Please design the wing rib that carries an aileron's middle hinge. Measure aft from the centre of the main spar's web, and up from the chord line.

The section is NACA 2414 with a 265 mm chord, its nose 79.5 mm ahead of the web, under 0.5 mm skins. A 0.5 mm strip lines the nose inside the skins over the first 3% of the chord. The spar has a 3 mm web, notched for you through its top third, and a 15 × 3 mm cap above and below. A 3 mm rear spar has its front face at 100 and is notched from the top down to +1.5. The hinge axis is at 118, +3.5, in a bush 6 mm across.

The aileron's two halves leave a 5 mm gap there, cleared to 11 mm behind the axis. The servo can put 80 N on the hinge. The rear is open to weather. 60 a year.

Making rib and hinge bracket in one piece puts the hinge in line with the wing section without a jig. I cut it from 3 mm birch plywood by laser. In the 5 mm gap that leaves 1 mm on each side for the aileron to move and for the bush to stand slightly proud.

The outline lies 0.65 mm inside the section: skin plus glue. It steps back at the nose for the strip and is notched for both caps. Slots from below take the web and the rear spar, which have matching notches from above.

Behind the rear spar only a lug goes on, 14 mm deep with a 7 mm round end and a 6.1 mm hole. The weak point is the rear spar's slot, where 9 mm of depth is continuous: 80 N × 15 mm over 40 mm³ is 30 MPa before the glued spar helps, about half of what birch plywood bears. Two windows lighten the rest. Varnish protects the open rear.

CAD program (FreeCAD, mm):

```python
"""Hinge rib.

x runs along the span, y aft and z up; the centre of the main spar's web is at y = 672, the chord line at z = 264.3.
"""

import math

import FreeCAD as App
import Part
from FreeCAD import Vector

BOND = 0.15  # glue line
SEAM = 0.15  # half the gap between two shells
PLAY = 0.2  # slots and printed seats
RIB = 3
WING_Z, ROOT_X, TIP_X, ROOT_CHORD, TIP_CHORD, DROOP = 280, 226, 1730, 340, 240, 0.8  # each wing falls toward its tip
SPAR_Y, SPAR_SHARE, WING_THICKNESS, WING_CAMBER, SKIN = 672, 0.3, 0.14, 0.02, 0.5
LAP = 0.03  # the share of the chord that a nose strip laps under both skins
CAP = (15, 3)
REAR_SPAR_Y = 772
RIB_X = [ROOT_X, 414, 443, 620, 800, 975, 1160, 1350, 1530, 1712]
AILERON_HINGE = (790, 283.5)
AILERON_LUG = 7
BUSH_D = 6
FAR = 2500


def around(middle, size):
    return middle - size / 2, middle + size / 2


def patch(ys, zs, radius=0):
    """A block between limits, as thick as the rib."""
    block = Part.makeBox(RIB, abs(ys[1] - ys[0]), abs(zs[1] - zs[0]), Vector(0, min(ys), min(zs)))
    if radius:
        block = block.makeFillet(radius, [e for e in block.Edges if e.BoundBox.XLength > RIB / 2])
    return block


def curve(points):
    spline = Part.BSplineCurve()
    spline.interpolate(Points=points, Parameters=[float(k) for k in range(len(points))])
    return spline.toShape()


def outline(*runs):
    """A closed wire: a spline through each run of points, and straight lines from one run to the next."""
    runs = [[Vector(0, y, z) for y, z in run] for run in runs]
    edges = []
    for run, following in zip(runs, runs[1:] + runs[:1]):
        edges.append(curve(run))
        edges.append(Part.LineSegment(run[-1], following[0]).toShape())
    return Part.Wire(edges)


def plate(wire):
    return Part.Face(wire).extrude(Vector(RIB, 0, 0))


def steps(first, last, count):
    return [first + (last - first) * k / count for k in range(count + 1)]


def drop(x):
    return (x - ROOT_X) * math.tan(math.radians(DROOP))


def wing_foil(x):
    """Leading edge, height, chord, thickness and camber at a station of the wing."""
    chord = ROOT_CHORD + (TIP_CHORD - ROOT_CHORD) * (x - ROOT_X) / (TIP_X - ROOT_X)
    return SPAR_Y - SPAR_SHARE * chord, WING_Z - drop(x), chord, WING_THICKNESS, WING_CAMBER


def aileron_hinge(x):
    return AILERON_HINGE[0], AILERON_HINGE[1] - drop(x)


def foil_point(foil, u, side, inset=0.0):
    """(y, z) at the share u of the chord on a NACA four-digit section with a blunt trailing edge."""
    nose, level, chord, thickness, camber = foil

    def rise(u):
        half = 5 * thickness * (0.2969 * u ** 0.5 - 0.126 * u - 0.3516 * u ** 2 + 0.2843 * u ** 3 - 0.1036 * u ** 4)
        middle = camber * (u * (0.8 - u) / 0.16 if u < 0.4 else (0.2 + 0.8 * u - u * u) / 0.36)
        return chord * (middle + side * half) + side * (SKIN + SEAM) * u

    slope = math.atan2(side * (rise(u + 1e-6) - rise(u)), 1e-6 * chord) if u else math.pi / 2
    return nose + u * chord + inset * math.sin(slope), level + rise(u) - side * inset * math.cos(slope)


def foil_side(foil, side, inset=0.0, end=1.0):
    return [foil_point(foil, end * (1 - math.cos(a)), side, inset) for a in steps(0, math.pi / 2, 18)]


def foil_loop(foil, inset=0.0, end=1.0):
    """From the trailing edge over the top, round the nose and back underneath."""
    return foil_side(foil, 1, inset, end)[::-1] + foil_side(foil, -1, inset, end)[1:]


def height(foil, y, side, inset=0.0):
    u = (y - foil[0]) / foil[2]
    return foil_point(foil, u + (y - foil_point(foil, u, side, inset)[0]) / foil[2], side, inset)[1]


def rib_blank(foil, end):
    """A rib inside the skins, cut back for the nose strip."""
    blank = plate(outline(foil_loop(foil, SKIN + BOND, end)))
    outer, inner = (foil_loop(foil, inset, 1.1 * LAP) for inset in (-1, 2 * (SKIN + BOND)))
    return blank.cut(plate(outline(outer, inner[::-1])))


def cap_face(x, side):
    """The outer face of a spar cap: a straight line from root to tip, a glue line under the skin."""
    ends = [side * min(side * height(wing_foil(e), y, side, SKIN + BOND) for y in around(SPAR_Y, CAP[0])) for e in (ROOT_X, TIP_X)]
    return ends[0] + (ends[1] - ends[0]) * (x - ROOT_X) / (TIP_X - ROOT_X)


def web_joint(x):
    """The web is slotted for a rib to a third of its depth."""
    top, bottom = (cap_face(x, side) - side * CAP[1] for side in (1, -1))
    return top - (top - bottom) / 3


def rib_window(foil, ys, shallowest):
    """A lightening hole that leaves 4 mm under each skin at the station shallowest."""
    over, under = (height(foil, shallowest, side, SKIN + 4) for side in (1, -1))
    return patch(ys, (under, over), 4)


def hinge_lug(pivot):
    """From the rear spar's front face aft, rounded about the pivot."""
    y, z = pivot
    low, high = around(z, 2 * AILERON_LUG)
    corners = [Vector(0, y, high), Vector(0, REAR_SPAR_Y, high), Vector(0, REAR_SPAR_Y, low), Vector(0, y, low)]
    edges = [Part.LineSegment(a, b).toShape() for a, b in zip(corners, corners[1:])]
    edges.append(Part.Arc(corners[-1], Vector(0, y + AILERON_LUG, z), corners[0]).toShape())
    return plate(Part.Wire(edges))


def rib_foil(x):
    """The section that fits a rib's both faces: the outer one's, halfway down the droop between them."""
    nose, level, *shape = wing_foil(x + RIB)
    return nose, level + drop(ROOT_X + RIB / 2), *shape


number = 7

x = RIB_X[number]
foil = rib_foil(x)
pivot = aileron_hinge(x + RIB / 2)

rib = rib_blank(foil, 0.95)
rib = rib.cut(patch((REAR_SPAR_Y + RIB, FAR), (0, FAR)))
rib = rib.fuse(hinge_lug(pivot)).removeSplitter()
rib = rib.cut(Part.makeCylinder((BUSH_D + 0.1) / 2, RIB, Vector(0, *pivot), Vector(1, 0, 0)))

# spar caps, main web and rear spar
for side in (1, -1):
    rib = rib.cut(patch(around(SPAR_Y, CAP[0] + PLAY), (cap_face(x + RIB * (side > 0), side) - side * (CAP[1] + 0.02), side * FAR)))
rib = rib.cut(patch(around(SPAR_Y, RIB + PLAY), (0, web_joint(x))))
rib = rib.cut(patch((REAR_SPAR_Y - PLAY / 2, REAR_SPAR_Y + RIB + PLAY / 2), (0, pivot[1] - 2)))

rib = rib.cut(rib_window(foil, (foil[0] + 22, SPAR_Y - 18), foil[0] + 22))
way = SPAR_Y + 12, REAR_SPAR_Y - 10
rib = rib.cut(rib_window(foil, way, way[1]))

result = rib.removeSplitter()
Part.show(result)
```
